Two of these arms, 322 mm apart, carry a turning load-handling fork ahead of a robot's lift carriage. They start at a steel cross tube, 50 mm deep and 80 high. From its centre, the fork's axis lies 525 mm ahead, and a 10 mm steel plate 236 mm long, centred on that axis, rests on the arms 1 mm below the tube's centre. From 13 to 55 mm above that centre, the fork sweeps a circle of 390 mm radius round its axis, and higher up one of 520. Fork and tote weigh 825 N, and while a tote comes aboard from the side one arm may carry all of it. A clip for cables takes one M4 screw 350 mm ahead, 13 below. 400 are needed yearly.

The load is vertical, so I set a plate on edge: 8 mm S235, laser cut and welded to the tube and the fork's plate.

The cross tube passes through a window in the boom and is welded there, so the joint doesn't hang on one butt seam. The window is 51.2 x 81.2 mm, 0.6 mm clear all round, because a rolled tube of 50 x 80 may measure 50.5 x 80.8. With 0.2 mm all round the window would be 80.4 high, and such a tube would be 0.4 too big for it. The window's corners have 5 mm radius, as the tube's may be as tight as 4.8.

The top edge must stay low under the fork. It runs level until 440 mm behind the fork's axis, outside the 390 mm circle, and only then rises round the tube. The depth grows from 28 mm at the tip to 52.

The worst section is just before that rise. With the whole load on one boom, 825 x 440 = 363 N m on 8 x 52 mm gives 101 MPa, less than half of what S235 yields at.

The clip's screw hole is tapped in the plate.

The model, in FreeCAD:

```python
"""Boom. The cross tube's centre is at x = 110, z = 625, and the fork lies toward -x; y = 0 is the middle of the plate."""

import math
import FreeCAD as App
import Part
from FreeCAD import Vector

RIGHT = Vector(0, -1, 0)
CLIP_EAR = 15
BOOM_CLIP_X = -240
BOOM_CLIP_Z = 597
FORK_X = -415
CARRIAGE_T = 8
YOKE_AT = (110, 625)
YOKE = (50, 80, 3)
TURNTABLE_Z = 634
TURNTABLE = (118, 10)


def contour(corners, y):
    """A face inside corners (x, z, radius), in the plane at y."""
    spots = [Vector(c[0], y, c[1]) for c in corners]
    radii = [c[2] for c in corners]
    arcs, ends = [], []
    for before, spot, after, radius in zip(spots[-1:] + spots, spots, spots[1:] + spots[:1], radii):
        come, go = (spot - before).normalize(), (after - spot).normalize()
        turn = come.getAngle(go)
        inward = (go - come).normalize()
        leg = radius * math.tan(turn / 2)
        start, end = spot - come * leg, spot + go * leg
        crown = spot + inward * (radius / math.cos(turn / 2) - radius)
        ends.append((start, end))
        arcs.append(Part.Arc(start, crown, end).toShape())
    edges = []
    for arc, a, b in zip(arcs, ends, ends[1:] + ends[:1]):
        edges += [arc, Part.LineSegment(a[1], b[0]).toShape()]
    return Part.Face(Part.Wire(edges))


def panel(u0, u1, v0, v1, radius=0):
    return [(u0, v0, radius), (u1, v0, radius), (u1, v1, radius), (u0, v1, radius)]


(x, z), (w, h, _), top, face = YOKE_AT, YOKE, TURNTABLE_Z - TURNTABLE[1], CARRIAGE_T / 2
back, tip = x + w / 2 + 6.5, FORK_X - TURNTABLE[0]

plate = contour([
    (back, z - h / 2 - 13, 10),
    (back, z + h / 2 + 10, 10),
    (x - 22, z + h / 2 + 10, 10),
    (x - 72, top, 30),
    (tip, top, 3),
    (tip, top - 28, 10),
    (x - 160, z - h / 2 - 13, 200),
], face).extrude(RIGHT * CARRIAGE_T)
window = contour(panel(x - w / 2 - 0.6, x + w / 2 + 0.6, z - h / 2 - 0.6, z + h / 2 + 0.6, 5), face).extrude(RIGHT * CARRIAGE_T)  # passes a rolled tube that is 0.8 over its height
hole = Part.makeCylinder(4 / 2, CARRIAGE_T, Vector(BOOM_CLIP_X, face, BOOM_CLIP_Z + CLIP_EAR), RIGHT)

result = plate.cut(window).cut(hole)
Part.show(result)
```
